Wet hands and splashed cleaner must not get into the handle console of a floor scrubber where its switch panel is screwed on. The panel is a flat steel sheet of 88 x 162 mm, 1.5 mm thick, with corners of 5 mm radius; it covers a 64 x 128 mm opening, centred under it, in a rotationally moulded wall that is not quite flat, and four M4 screws pass 37 mm and 73 mm from the centre lines. This part seals between the two, must let the panel come off for service, and is needed 2,000 times a year.

Thin sheet on an uneven moulded wall can't press hard or evenly, so the seal has to be soft. I use closed foam sheet, 2 mm thick, cut on a steel-rule die. The screws are drawn up until about 1.4 mm remain beside them, a squeeze of 30%. Four screws at the corners alone would leave less midway along the long sides: soft closed-cell foam pushes back with about 30 kPa, which is 0.72 N per mm of length on the two 12 mm lands. Over the 146 mm between screws that would bow a whole sheet by 0.84 mm, and this one by about 1.3 mm, since four switch cut-outs, each 21 mm long, take 37 mm of its 88 mm width; panel and foam would settle at a bow of about 0.5 mm. That would leave only 0.1 mm of squeeze, and a deeper hollow in the wall would let water in. So the foam has holes for two more M4 screws, one at the middle of each long side, 38 mm from the long centre line. Over 73 mm the panel bows by less than 0.1 mm, which leaves more than 0.5 mm of squeeze. I ask the panel's designer for a 4.5 mm hole at each of these two places, and the console's designer for an M4 thread under each, like those at the corners; the seal depends on both.

The frame has the panel's outline, so nothing sticks out to be picked at, and the opening's size inside, so it doesn't get in the way of switches and wires. That gives lands 12 mm wide along the sides and 17 mm at the ends.

The 4.5 mm screw holes lie within the land, with 4.75 mm of foam between each corner hole and the nearest outer edge, and 3.75 mm on either side of the two middle ones. The foam is laid in dry, so the panel lifts off without scraping.

The model, in CadQuery:

```python
"""Switch gasket, drawn unsqueezed where it sits on the machine: x points aft, y across, z up from the floor.

DESK_CORNER is the (x, z) of the rear edge of the sloping wall; the panel's centre lies 60 mm up the slope from it.
The foam's top is the panel's underside, so its lowest 0.6 mm overlaps the wall.
"""

import cadquery as cq

DESK_CORNER = (1258, 915)
DESK_SLOPE = 32
GASKET_T = 2
GASKET_GAP = 1.4
DESK_PANEL = (88, 162)
DESK_HOLE = (64, 128)
MIDDLE_SCREW_X = 38  # midway along each long side, in the middle of the 12 mm land

hole = (
    cq.Workplane("XY")
    .rect(*DESK_HOLE)
    .extrude(-GASKET_T)
    .edges("|Z")
    .fillet(5)
)

panel = (
    cq.Workplane("XY")
    .rect(*DESK_PANEL)
    .extrude(-GASKET_T)
    .edges("|Z")
    .fillet(5)
    .faces(">Z")
    .workplane()
    .rect(DESK_PANEL[0] - 14, DESK_PANEL[1] - 16, forConstruction=True)
    .vertices()
    .hole(4.5)
    .pushPoints([(-MIDDLE_SCREW_X, 0), (MIDDLE_SCREW_X, 0)])
    .hole(4.5)
    .cut(hole)
)

result = (
    panel.translate((-60, 0, GASKET_GAP))
    .rotate((0, 0, 0), (0, 1, 0), DESK_SLOPE)
    .translate((DESK_CORNER[0], 0, DESK_CORNER[1]))
)
```
